Carries the electrics in a beach robot's closed control box, wired on the bench and lowered in as one panel.

Positions (x, y) in mm from the box's centre:
- Box feet: (±165, ±110), for M6 screws, 2 mm above the box's floor.
- Room: ±196 by ±126 inside, less 20 mm lid pillars at (±188, ±118).
- Drive controller, 1.2 kg, gives off heat: (−145 and 5, 0 and 90).
- Contactor: (70, 12 and 88). Fuse: (135, −10 and 90).
- Lift driver: (26 and 118, −62). Receiver: (−5, −92 and −32). Bus block: (142, −100 and −24).
- All these have 3 mm feet for M4 x 8 screws.
- Circuit board on four 4.2 mm press-in standoffs: (−141 and −29, −103 and −21).

Load: 2.2 kg of units, shaken at 0.2 g. Number: 60 a year.

With only 2 mm below the plate there is no room for nuts, so every unit must screw into the plate itself. At 6 mm thick it takes the 5 mm of thread that an M4 x 8 screw has left under a 3 mm foot, and nothing stands out below.

I choose 5052 aluminium because it spreads the controller's heat toward the box's feet, and 2.2 kg of units ask little strength.

The outline is 354 x 244 mm. That leaves 1 mm beside the lid pillars and 4 mm to the box's long walls, so the wired panel drops in from above. It is laser cut with four 6.6 mm holes for the feet. The 14 M4 holes are then tapped, and the four standoff holes drilled to 4.2 mm for their press fit.

The part in CadQuery (millimetres):

```python
"""Mounting plate."""

import cadquery as cq

SIFTER_GLAND = (1888, 256)
DRIVER_BOLTS = 92
BOX_Y = 1950
BOX_FEET = (330, 220)
MOUNT_T = 6
CONTROLLER_AT, CONTACTOR_AT, FUSE_AT = (-70, 45), (70, 50), (135, 40)
BOARD_AT, RECEIVER_AT, LIFT_DRIVER_AT, BUS_AT = ((x, SIFTER_GLAND[0] - BOX_Y) for x in (-85, -5, 72, 142))
CONTROLLER_BOLTS, CONTACTOR_BOLTS, FUSE_BOLTS, RECEIVER_BOLTS, BUS_BOLTS = (150, 90), 76, 100, 60, 76
BOARD_HOLES = (112, 82)


def corners_of(width, depth):
    """The four corners of a centred rectangle."""
    return [(i * width / 2, j * depth / 2) for i in (-1, 1) for j in (-1, 1)]


UNIT_SCREWS = {  # (x, y) on the mounting plate, M4
    "Drive controller": [(CONTROLLER_AT[0] + x, CONTROLLER_AT[1] + y) for x, y in corners_of(*CONTROLLER_BOLTS)],
    "Contactor": [(CONTACTOR_AT[0], CONTACTOR_AT[1] + k * CONTACTOR_BOLTS / 2) for k in (-1, 1)],
    "Fuse holder": [(FUSE_AT[0], FUSE_AT[1] + k * FUSE_BOLTS / 2) for k in (-1, 1)],
    "Motor driver": [(LIFT_DRIVER_AT[0] + k * DRIVER_BOLTS / 2, LIFT_DRIVER_AT[1]) for k in (-1, 1)],
    "Receiver": [(RECEIVER_AT[0], RECEIVER_AT[1] + k * RECEIVER_BOLTS / 2) for k in (-1, 1)],
    "Bus block": [(BUS_AT[0], BUS_AT[1] + k * BUS_BOLTS / 2) for k in (-1, 1)],
}
BOARD_POSTS = [(BOARD_AT[0] + x, BOARD_AT[1] + y) for x, y in corners_of(*BOARD_HOLES)]

plate = (
    cq.Workplane("XY")
    .rect(2 * 177, 2 * 122)
    .extrude(MOUNT_T)
    .edges("|Z")
    .fillet(6)
    .faces(">Z")
    .workplane(origin=(0, 0, 0))
    .pushPoints([at for screws in UNIT_SCREWS.values() for at in screws])
    .hole(4)
    .pushPoints(BOARD_POSTS)
    .hole(4.2)
    .pushPoints(corners_of(*BOX_FEET))
    .hole(6.6)
)

result = plate
```
